We use the same connecting rod in three places on each robot arm: one drives the forearm, two keep the claw at a constant angle. That makes 450 a year.

The rod joins two M3 pivot screws 80 mm apart. All three must keep to that length; in the last two, any error tilts the claw. At each pivot the rod runs between flat faces 4.1 mm apart or a little more. Away from the pivots there is 0.6 mm of room beyond that thickness on one side and 1.5 mm on the other. Neighbouring parts come within about 8 mm of the pivot centres edgewise.

The drive rod is the worst loaded: when its servo stalls at a bad angle it takes about 13 N, in push or pull. It swings through roughly a third of a turn at each end. Dry, indoor use.

The push is the case to check. A PLA bar 4 mm thick and 7.6 mm wide has I = 7.6 × 4³/12 = 40.5 mm⁴. With a modulus of about 3,000 MPa it buckles at π² × 3000 × 40.5/80² = 187 N, far above 13 N.

The 4 mm fills the space between the pivot faces. The side with more room gets a rib 1 mm high and 64 mm long, which stops 8 mm short of each pivot, clear of the faces there. The other side stays flat, so it is the bed face of the print.

The eyes are 12 mm across and leave 4.4 mm of plastic round a 3.1 mm hole. They run into the bar with wide curves.

Printed holes would vary in size and place, so both eyes are drilled in one jig. That makes every rod the same length. The program shows the finished 3.1 mm holes; print them at 2.5 mm, so that the drill follows the jig and not the printed hole.

The part in OpenSCAD (millimetres):

```openscad
// Link.

$fn = 96;

LINK_L = 80; // between pivot centres
PIVOT_HOLE = 3.1;
LEAD_IN = 0.4; // chamfer at the mouths of the holes
LINK_T = 4;
LINK_W = 7.6;
EYE_D = 12;
EYE_BLEND = 30;
RIB_L = 64;
RIB_W = 4;
RIB_H = 1;
RIB_DRAFT = 40;

eps = 0.01;

// A through hole from z = 0 up, with a lead-in at both ends.
module bore(d, length) {
    rotate_extrude()
        polygon([
            [0, -eps],
            [d / 2 + LEAD_IN, -eps],
            [d / 2 + LEAD_IN, 0],
            [d / 2, LEAD_IN],
            [d / 2, length - LEAD_IN],
            [d / 2 + LEAD_IN, length],
            [d / 2 + LEAD_IN, length + eps],
            [0, length + eps]
        ]);
}

module outline() {
    // centre of the blend arc, tangent to the eye and to the side of the link
    cy = LINK_W / 2 + EYE_BLEND;
    cx = sqrt(pow(EYE_D / 2 + EYE_BLEND, 2) - cy * cy);
    start = atan2(-cy, -cx);
    steps = 16;

    blend = [for (i = [0:steps])
        let (a = start + (-90 - start) * i / steps)
        [cx + EYE_BLEND * cos(a), cy + EYE_BLEND * sin(a)]];
    side = concat(
        blend,
        [for (i = [steps:-1:0]) [LINK_L - blend[i][0], blend[i][1]]]
    );

    polygon(concat(
        side,
        [for (i = [len(side) - 1:-1:0]) [side[i][0], -side[i][1]]]
    ));
    for (x = [0, LINK_L])
        translate([x, 0])
            circle(d = EYE_D);
}

module rib() {
    slope = tan(RIB_DRAFT);
    hull()
        for (side = [-1, 1])
            translate([LINK_L / 2 + side * (RIB_L - RIB_W) / 2, 0, LINK_T - eps])
                cylinder(
                    h = RIB_H + eps,
                    r1 = RIB_W / 2 + eps * slope,
                    r2 = RIB_W / 2 - RIB_H * slope
                );
}

difference() {
    union() {
        linear_extrude(LINK_T)
            outline();
        rib();
    }
    for (x = [0, LINK_L])
        translate([x, 0, 0])
            bore(PIVOT_HOLE, LINK_T);
}
```
